- Fixed half of a robot's wrist: joins the forearm to the bend joint and houses its gears. Origin at the wrist centre; x forward, y left along the bend axis.
- Forearm: face at x = −94, 50 mm spigot reaching x = −43, six M4 screws and two 4 mm dowels on a 60 mm circle.
- Bend reducer: seat at y = 62, body 90 mm across and 27.5 deep, flange 115, twelve M4 on a 102 mm circle.
- Bearing cartridge: seat at y = −38, 28 mm spigot, four M3 on a 39 mm circle.
- Two greased mitre gears, 47.1 mm across the tips, on the x and y axes, with a smaller pair between them.
- A fork swings round it: stay within 38 mm of the bend axis up to y = 14, within 60 mm beyond y = 31, and, along the forearm, within 64 mm diameter as far back as x = −55 and within 80 mm behind that.
- Peaks: 178 N m bending, 216 N m twist.
- 60 a year.

Two bores on one line meet a third at right angles in a closed grease room, inside a tight swept space. A sand casting in A356 gives that shape with little weight at the arm's far end, and one core forms the room. The mould parts through both axes. The bores are machined from three sides, so their squareness comes from the machine.

The rear bore is 50 mm, which also passes the 47.1 mm gear. The gear room is 52 mm. Outside, the barrel is 68 mm across and grows to 115 mm under the reducer's flange, inside the fork's sweep.

The rear neck narrows from 70 to 62 mm, which leaves 6 mm of wall. There, 178 N m gives 178,000/13,500 = 13 MPa in bending, and 216 N m gives 8 MPa in torsion.

The dowels help the screws with the twist. Alone they would press 3.6 kN each on 4 x 6 mm, or 150 MPa, so the screws' friction must carry part. A flush-plugged M6 hole admits grease.

CAD program (FreeCAD, mm):

```python
"""Wrist body."""

import math
import FreeCAD as App
import Part
from FreeCAD import Vector

X, Y, Z = Vector(1, 0, 0), Vector(0, 1, 0), Vector(0, 0, 1)
FOREARM_LENGTH = 700
LEAD_IN = 0.5
PITCH = {3: 0.5, 4: 0.7}
SEAT_PLAY = 0.02  # on the diameter of a seat in which a bearing's ring or a dowel slides, or a ring is bonded
ZERO_HOLE = (4, 5)  # diameter and depth
MOTOR_SCREWS = (45, 135, 225, 315)
REDUCER_D, REDUCER_BODY, REDUCER_DEPTH = 115, 90, 27.5
REDUCER_PCD, REDUCER_SCREW = 102, 4
CASE_SCREWS = range(15, 375, 30)
GREASE_THREAD = 6
NECK_END, NECK_SPIGOT, NECK_PCD = 606, 50, 60
NECK_DOWEL, NECK_DOWELS = 4, (90, 270)
WRIST_NECK = (70, 62)
WRIST_BARREL, WRIST_ROOM = 68, 52
WRIST_RIGHT, WRIST_SEAT, WRIST_FLOOR = -38, 62, -22
CARTRIDGE_D, CARTRIDGE_PCD = 28, 39
WRIST_REAR = NECK_END - FOREARM_LENGTH


def polar(r, angle):
    return r * math.cos(math.radians(angle)), r * math.sin(math.radians(angle))


def ring_about_x(x, pcd, angles):
    return [Vector(x, *polar(pcd / 2, a)) for a in angles]


def ring_about_y(y, pcd, angles):
    spots = [polar(pcd / 2, a) for a in angles]
    return [Vector(u, y, -v) for u, v in spots]


def outline(points):
    """A face in the XZ plane through corners (x, z) or (x, z, radius)."""
    corners = [Vector(p[0], 0, p[1]) for p in points]
    bends = []  # start, middle and end of each corner's arc, or the sharp corner alone
    for i, corner in enumerate(corners):
        radius = points[i][2] if len(points[i]) > 2 else 0
        if not radius:
            bends.append([corner])
            continue
        u = (corners[i - 1] - corner).normalize()
        v = (corners[(i + 1) % len(corners)] - corner).normalize()
        half = u.getAngle(v) / 2
        bisector = (u + v).normalize()
        length = radius / math.tan(half)
        middle = corner + bisector * (radius / math.sin(half) - radius)
        bends.append([corner + u * length, middle, corner + v * length])
    edges = []
    for i, bend in enumerate(bends):
        edges.append(Part.LineSegment(bends[i - 1][-1], bend[0]).toShape())
        if len(bend) == 3:
            edges.append(Part.Arc(*bend).toShape())
    return Part.Face(Part.Wire(edges))


def spin(points, at, out):
    """Revolves corners (radius, height) about the line through a point along out."""
    solid = outline(points).revolve(Vector(0, 0, 0), Z, 360)
    solid.Placement = App.Placement(at, App.Rotation(Z, out))
    return solid


def hole_section(d, depth, kind, above, point):
    r, top = d / 2, above + 0.01
    points = [(0, top), (r, top)]
    if kind == "seat":
        points = [(0, top), (r + LEAD_IN, top), (r + LEAD_IN, 0), (r, -LEAD_IN)]
    if kind in ("tap", "dowel"):
        core = r - (PITCH[d] / 2 if kind == "tap" else 0.03)
        # how deep the full diameter of the drill goes
        drill = depth + (3 * PITCH[d] if kind == "tap" else 1.5)
        return points + [(r, -depth), (core, -depth), (core, -drill),
                         (0, -drill - core / math.tan(math.radians(point / 2)))]
    return points + [(r, -depth), (0, -depth)]


def holes(out, spots, d, depth, kind, above=0, point=140):
    """Round features with their mouths at spots, machined from the side out.
    kind: tap, tap through, dowel, seat (a bored fit) or room (milled).
    above: metal that may stand over the mouth; point: the angle of its drill."""
    section = hole_section(d, depth, kind, above, point)
    return [spin(section, p, out) for p in spots]


def zero_hole(out, at):
    """Both links of a joint have one. At the joint's zero they stand in line, and a gauge with two pins goes in"""
    return holes(out, [at], *ZERO_HOLE, "dowel", above=1.5, point=118)


room_top = WRIST_SEAT - REDUCER_DEPTH - 0.5
WRIST_CUTS = [
    # reducer bore H7
    holes(Y, [Vector(0, WRIST_SEAT, 0)], REDUCER_BODY, REDUCER_DEPTH + 0.5, "seat"),
    # gear room
    holes(Y, [Vector(0, room_top, 0)], WRIST_ROOM, room_top - WRIST_FLOOR, "room"),
    # reducer threads
    holes(Y, ring_about_y(WRIST_SEAT, REDUCER_PCD, CASE_SCREWS), REDUCER_SCREW, 10, "tap"),
    # cartridge bore H7
    holes(-Y, [Vector(0, WRIST_RIGHT, 0)], CARTRIDGE_D, WRIST_FLOOR - WRIST_RIGHT + 1, "seat"),
    # cartridge threads
    holes(-Y, ring_about_y(WRIST_RIGHT, CARTRIDGE_PCD, MOTOR_SCREWS), 3, 7, "tap"),
    # neck bore H7
    holes(-X, [Vector(WRIST_REAR, 0, 0)], NECK_SPIGOT, -WRIST_REAR - 15, "seat"),
    # neck threads
    holes(-X, ring_about_x(WRIST_REAR, NECK_PCD, range(0, 360, 60)), 4, 9.5, "tap"),
    # dowel holes
    holes(-X, ring_about_x(WRIST_REAR, NECK_PCD, NECK_DOWELS), NECK_DOWEL + SEAT_PLAY, 7, "dowel"),
    # grease hole, plugged flush: the fork's nose passes 10 above it
    holes(Z, [Vector(0, -5, WRIST_BARREL / 2)], GREASE_THREAD, 10, "tap through"),
    zero_hole(Z, Vector(0, WRIST_SEAT - 14, REDUCER_D / 2)),
]


def wrist_casting():
    """The barrel and the neck, up to their machined end faces."""
    r, rim, wide, narrow = WRIST_BARREL / 2, REDUCER_D / 2, WRIST_NECK[0] / 2, WRIST_NECK[1] / 2
    origin = Vector(0, 0, 0)
    barrel = spin([(0, WRIST_RIGHT), (r, WRIST_RIGHT), (r, 14, 10), (rim, 31, 8),
                   (rim, WRIST_SEAT), (0, WRIST_SEAT)], origin, Y)
    neck = spin([(0, WRIST_REAR), (wide, WRIST_REAR), (wide, WRIST_REAR + 15, 10),
                 (narrow, WRIST_REAR + 30, 20), (narrow, 0), (0, 0)], origin, X)
    return barrel.fuse(neck).removeSplitter()


body = wrist_casting()
for tools in WRIST_CUTS:
    body = body.cut(tools)

result = body.removeSplitter()
Part.show(result)
```
